We need the door of the battery bay in the belly of a small classroom robot. Pupils change the cells often, by hand and without tools.

Datum: the belly's plane at the middle of the bay, y along the cells, z up.

- Cells: two, up to 17 mm across and 36.5 mm long, 18 g each, axes at x ±8.75, z 9.7. The door keeps them in place.
- Bay: 35 mm wide. Its mouth is 45.6 mm long, upright for 0.6 mm, then closing in at 45° at both ends.
- Side walls: each has two windows at y ±6.8, 3.4 mm long and 0.8 mm deep, with a ledge at z 1.8 and the top at z 4.0. Between them a finger notch, 9.6 mm long and 2.8 mm deep, opens to the belly.

Nothing may stand below the belly. Use is dry and indoors. 100 a year.

The door has to hold two cells and open with one hand, so it carries its own springs. It is a plate of 34.6 x 45.2 mm, 0.2 mm clear all round, with ends sloped at 45° to seat in the mouth.

Along each side a slit frees a beam 1.2 mm thick, 3.8 mm high and 38 mm long, with two barbs that rest on the window ledges. The barbs overlap the bay's wall by 0.6 mm. A pinch through the finger notches must bend the beam by about 1 mm in the middle to draw them back over their whole length, which strains it by 12 x 1.2 x 1/38² = 1.0%. PETG takes that again and again. The slit is 1.4 mm wide, so there is room for the movement.

The plate is 2.4 mm thick, with a round cradle under each cell that leaves 1.2 mm at its lowest line. It is filament-printed solid, outside down, so that the beams bend along the layers.

The model, in CadQuery:

```python
"""Cell hatch. Shuts the cells in from below. A pinch on its two beams draws the barbs back.
The belly's plane is at z = 9.6 (TUB_Z) here, so take 9.6 off each z for the brief's heights."""

import math
import cadquery as cq

SIDES = (-1, 1)
TUB_Z = 9.6
WALL = 2.4
LARGEST_CELL_D, LARGEST_CELL_L = 17, 36.5  # with a protection board
CELL_FLOOR = TUB_Z + 1.2
BAY_W = LARGEST_CELL_D + 0.5
CELL_X = BAY_W / 2
CONTACT_Y = 20.9
CONTACT_T, CONTACT_R = 0.2, 0.6
CONTACT_LEG = 4.2
CONTACT_FOLD = 165
CONTACT_REACH = 2 * (CONTACT_R + CONTACT_T) + CONTACT_LEG * math.sin(math.radians(CONTACT_FOLD))
PLUS_RECESS = 0.6  # from the bay's end back to the plus contact, so that only a cell's button reaches that
PLUS_Y = CONTACT_Y - CONTACT_REACH
PLUS_WALL, MINUS_WALL = PLUS_Y - PLUS_RECESS, LARGEST_CELL_L - PLUS_Y + 0.9
MOUTH_W, MOUTH_LAND = 45.6, 0.6
HATCH_PLAY = 0.2
HATCH_BEAM, HATCH_SLIT = (1.2, 38, 3.8), 1.4  # thick, long, high
HATCH_BARB, HATCH_BARB_L, HATCH_BARB_Y, HATCH_CATCH = 0.8, 3, 6.8, TUB_Z + 1.8


def level(z):
    return cq.Workplane("XY", origin=(0, 0, z))


def mouth_outline(play=0.0):
    """The bays' mouth in the belly, seen along X. Its slopes lead the cells in and seat the hatch."""
    half, land = MOUTH_W / 2 - play, TUB_Z + MOUTH_LAND
    top = land + half - PLUS_WALL + 1
    return (
        cq.Workplane("YZ")
        .polyline([(-half, TUB_Z), (half, TUB_Z), (half, land), (PLUS_WALL - 1, top), (1 - PLUS_WALL, top), (-half, land)])
        .close()
    )


def hatch_barbs():
    """The hatch's four barbs."""
    root, top = BAY_W - HATCH_PLAY, TUB_Z + HATCH_BEAM[2]
    tip = root + HATCH_BARB
    return (
        cq.Workplane("XZ", origin=(0, HATCH_BARB_Y, 0))
        .polyline([(root, HATCH_CATCH), (tip, HATCH_CATCH), (tip, HATCH_CATCH + 0.5), (root, top)])
        .close()
        .extrude(HATCH_BARB_L / 2, both=True)
        .mirror("XZ", union=True)
        .mirror("YZ", union=True)
    )


edge = BAY_W - HATCH_PLAY
thick, long, high = HATCH_BEAM

plate = level(TUB_Z).rect(2 * edge, MOUTH_W - 2 * HATCH_PLAY).extrude(WALL).edges("|Z").fillet(0.8)
beams = level(TUB_Z).rarray(2 * edge - thick, 1, 2, 1).rect(thick, long + 4).extrude(high)
slits = level(TUB_Z).rarray(2 * (edge - thick) - HATCH_SLIT, 1, 2, 1).slot2D(long, HATCH_SLIT, 90).extrude(high)
# a cradle for each cell
cradles = (
    cq.Workplane("XZ", origin=(0, 0, CELL_FLOOR + LARGEST_CELL_D / 2))
    .pushPoints([(s * CELL_X, 0) for s in SIDES])
    .circle(LARGEST_CELL_D / 2)
    .extrude(MINUS_WALL, both=True)
)

result = (
    plate.union(beams)
    .intersect(mouth_outline(HATCH_PLAY).extrude(BAY_W, both=True))
    .cut(slits)
    .union(hatch_barbs())
    .cut(cradles)
)
```
